In each side of a robot's hinged hood, an opaque sheet meets a clear one edge to edge. This part backs that joint from inside. 600 are needed a year, two per machine.

Datum: the sheets' common inner face; x from the machine's front, z from the bench.

- Opaque sheet: z = 94 to 227, from an R825 arc (centre x = 880, z = 236) back to x = 415. Behind x = 367 it continues upward. Corners are R50, the lower rear one R49, and the lower front one is sharp.
- The clear sheet starts 0.5 mm beyond its upper and front edges.
- The front pane's rear face is an R875 arc about the same centre.
- A metal leg lies on the same face from x = 234 to 388, above z = 182, with R18 corners. It ends 6 mm beyond the opaque sheet's edges at z = 227 and x = 367, and is bonded to both sheets.
- A fixed bracket begins at z = 326 behind the leg.
- The deck's edge is 7 mm inward.
- The shut hood rests on a block at x = 80 to 104, z = 94, with about 15 N a side.
- One side holds a 6 mm switch pin at x = 120, z = 109.

A narrow strip would bridge the joint, but it would bond on only a few millimetres each side. This liner covers most of the opaque sheet and reaches 5.5 mm onto the clear one, so the bond is wide where there is room for it.

It is flat 5 mm ABS, cut and painted. That leaves 2 mm to the deck's edge and gives the hood a 5 mm wide foot on its rest block. With no bends, the same piece fits left and right. Both carry the 6.1 mm pin hole, though only one uses it.

A notch clears the metal leg by 0.3 mm, so the leg can lie directly on the hood's skin and back the joint there in the liner's place. Behind the leg the liner stops at z = 324, 2 mm below the fixed bracket. Along the bottom, a strip 21 mm high continues to the front pane.

The model, in OpenSCAD:

```openscad
// Liner. Bonded behind the joint of the opaque sheet (the cheek) and the clear one.

$fn = 96;
BOW_FN = 720;

DEPTH = 630;
HEIGHT = 450;
SKIN = 5;
SEAM_R = 50;
BOW_R = 880;
BOW_Z = 236;  // the front is one arc, foremost at this height
SEAM = 2;
SEAM_X = 416;
SEAM_Z = 93;
CHEEK_SET = 55;
CHEEK_X = 367;
CHEEK_Z = 227;
LAP = 6;
RIM_Z = 115;
HOOD_Z = SEAM_Z + SEAM / 2;
DECK_Z = [HOOD_Z, HOOD_Z + 3];
LEG_X = 388;
STRUT_TOP = [402, 362];
STRUT_END = [252, 200];
BOSS_D = 36;
BAFFLE = 36;
SWITCH_AT = [120, -251];
PLUNGER_H = 9;
STRIKER_AT = [SWITCH_AT[0], DECK_Z[1] + PLUNGER_H + 3];

// Rounds the outer corners of a profile.
module round_off(r) {
    offset(r = r) offset(delta = -r) children();
}

// A rectangle over two ranges.
module span(a, b) {
    translate([a[0], b[0]]) square([a[1] - a[0], b[1] - b[0]]);
}

module within_bow(behind) {
    translate([BOW_R, BOW_Z]) circle(r = BOW_R - behind, $fn = BOW_FN);
}

module cheek_outline(lap = 0) {
    intersection() {
        // the seam's lower rear corner; the other corners lie outside the part
        round_off(SEAM_R - SEAM / 2)
            span([-SEAM_R, SEAM_X - SEAM / 2], [HOOD_Z, HEIGHT + SEAM_R]);
        union() {
            // the cheek's upper front corner, between the bow and the top edge
            round_off(SEAM_R + lap)
                intersection() {
                    within_bow(CHEEK_SET - lap);
                    span([0, 2 * SEAM_X], [-HEIGHT, CHEEK_Z + lap]);
                }
            span([CHEEK_X - lap, SEAM_X], [HOOD_Z, HEIGHT + 1]);
        }
    }
}

// The hood beam's leg, which reaches down and forward to the gas spring's stud.
module beam_outline(gap = 0) {
    r = BOSS_D / 2 + gap;
    round_off(r)
        span([STRUT_END[0] - r, LEG_X + gap], [STRUT_END[1] - r, DEPTH]);
}

module liner() {
    rotate([90, 0, 0])
        linear_extrude(SKIN)
            difference() {
                union() {
                    cheek_outline(LAP);
                    intersection() {
                        span([0, CHEEK_X / 2], [HOOD_Z, RIM_Z]);
                        within_bow(SKIN);
                    }
                }
                beam_outline(0.3);
                span([0, DEPTH], [STRUT_TOP[1] - BAFFLE - 2, DEPTH]);  // clears the strut's bracket
                translate(STRIKER_AT) circle(d = 6.1);
            }
}

liner();
```
